A small terminal box rides on the lifting frame of a levelling beam and needs a mounting on one of the frame's posts.

- Post: square hollow section, 100 x 100 mm with a 6 mm wall and 12 mm corner radius. The box sits level on one of its faces.
- Box: 140 mm wide, 80 mm high, 0.9 kg. Two M6 x 12 screws hold it by ears 4 mm thick, 164 mm apart and level with each other.
- Cables enter from both long sides, above and below, so these stay open.
- The frame shakes whenever the beam works, and is hosed down.
- The post must stay closed. Twelve a year.

The screws are 164 mm apart and the post is only 100 mm wide, so both lie 32 mm outside it. The mounting has to be a plate that reaches past the post on each side.

I use 10 mm S235, 190 x 50 mm, welded across the post's face. Its free ends are short and thick, so a 0.9 kg box doesn't make them swing. The screws go 8 mm into the M6 threads, and nothing opens the post.

The plate extends 13 mm beyond each hole centre. At 50 mm it is lower than the 80 mm box, so the glands above and below stay free and the weld hides behind the box. It is laser cut with its holes and 6 mm corners.

The part in CadQuery (millimetres):

```python
"""Screed box pad."""

import cadquery as cq

SMALL_BOX = (140, 80, 70)
BOX_EAR = 12
SMALL_PAD = (190, 50, 10)


result = (
    cq.Workplane("XY")
    .box(*SMALL_PAD, centered=(True, True, False))
    .edges("|Z")
    .fillet(6)
    .faces(">Z")
    .workplane(origin=(0, 0, 0))
    .rarray(SMALL_BOX[0] + 2 * BOX_EAR, 1, 2, 1)
    .hole(6)
)
```
